The front window of a sewer camera needs a retainer that also takes the scrapes when the camera touches the pipe wall. Datum: the front face of the aluminium bezel, a flat 20 mm across.

- Bezel bore: 18 mm across, 3 mm deep, with a 13 mm opening behind it for the view.
- Window: sapphire, 17.9 mm across and 1.5 mm thick, bonded on the floor of the bore. Its front is 1.5 mm below the datum.
- A 75° lens looks out from 5 mm below the datum; its view must stay free.
- Rubber buffers beside the bezel end 1.5 mm in front of the datum; stay behind them.
- One bar of excess gas inside pushes the window outward with about 25 N.
- Sewage, grit, hosing down.
- 300 a year.

This ring backs up the window's bond, so it must hold without a thread or screws in so small a space. It is pressed in: its body is 18.06 mm across in the 18 mm bore, and 1.3 mm long, so it ends 0.2 mm above the glass and still catches the window if the bond lets go.

A 19 mm flange stops on the bezel's face, and keeps the press off the sapphire. For that the body must be shorter than the 1.5 mm of room over the glass: at the full 1.5 mm, a layer of bond or a slightly shallow bore would let the ring bear on the glass before the flange lands. The 0.2 mm gap takes up 0.05 mm each for the bond, the bore's depth, the window and the body. The flange is 0.8 mm thick, in front of the glass and still behind the rubber buffers, so it meets the pipe wall before the window does.

The opening is 14 mm, wider than the 13 mm behind the glass, with a 0.6 mm chamfer at the front to keep the view free.

Stainless steel resists scraping better than the aluminium round it. The ring is turned complete from bar in one set-up, which keeps body and opening concentric.

CAD program (CadQuery, mm):

```python
"""Lens ring. z points out of the camera; the bezel's front face, the datum, is at z = 32.5."""

import cadquery as cq

BALL_FRONT = 32.5
LENS_D = 14
LENS_RING = 19
GLASS_Z = 29.5
GLASS_T = 1.5
GLASS_GAP = 0.2  # between glass and body, so that the flange lands first

PRESS = 0.03  # interference on each side, so twice this across

back = GLASS_Z + GLASS_T + GLASS_GAP

flange = (
    cq.Workplane("XY", origin=(0, 0, BALL_FRONT))
    .circle(LENS_RING / 2)
    .extrude(0.8)
    .faces(">Z")
    .edges()
    .chamfer(0.2)
)

ring = (
    cq.Workplane("XY", origin=(0, 0, back))
    .circle((LENS_RING - 1 + 2 * PRESS) / 2)
    .extrude(BALL_FRONT - back)
    .faces("<Z")
    .edges()
    .chamfer(0.2)
    .union(flange)
    .faces(">Z")
    .workplane(origin=(0, 0, 0))
    .hole(LENS_D)
    .faces(">Z")
    .edges(cq.selectors.RadiusNthSelector(0))
    .chamfer(0.6)
)

result = ring
```
